- Black surround of a toy robot's orange eye; two-colour moulding is not available.
- Datum: the front face of the head round the eye, distances going in.
- Head: a bore of 14.8 mm from 0 to 1.1 mm, then a groove of 16.2 mm from 1.1 to 3.5 mm. The head's two halves close round it.
- Eye: a disc 10.4 mm across that looks out through the middle. Its own flange, 16 mm across and 1.1 mm thick, shares the groove and lies at the back.
- It must stay in without glue, and must not itself stand proud of the head's face.
- Carries no load. Outdoor light, dry.
- Two in each toy, so 200,000 a year.

Since the colours cannot be moulded together, the surround is a separate black ABS ring. The head closes round it, so a flange is all the fastening it needs.

The eye's flange takes 1.1 mm of the 2.4 mm groove. This flange is also 1.1 mm thick, which leaves 0.2 mm in all, so the head always shuts. At 16 mm across it cannot pass the 14.8 mm bore.

In front of the flange, a collar 14.6 mm across fills that bore with 0.1 mm all round. It is 1 mm high and stays just behind the head's face. From its rim the front slopes inward to a 10.6 mm hole, which frames the eye with a 0.1 mm gap. The mould parts at the back of the flange, where the line is hidden.

The part in OpenSCAD (millimetres):

```openscad
// Eye ring. z = 0 is the front of its flange.

$fn = 96;

SLIP = 0.1;
EYE_RING_D = 14.6;
IRIS_D = 10.4;
EYE_FLANGE_D = 16;
EYE_FLANGE_T = 1.1;

bore = IRIS_D / 2 + SLIP;

module ring() {
    rotate_extrude()
        polygon([
            [bore, -EYE_FLANGE_T],
            [EYE_FLANGE_D / 2, -EYE_FLANGE_T],
            [EYE_FLANGE_D / 2, 0],
            [EYE_RING_D / 2, 0],
            [EYE_RING_D / 2, 1],
            [EYE_RING_D / 2 - 0.7, 1],
            [bore, 0]
        ]);
}

ring();
```
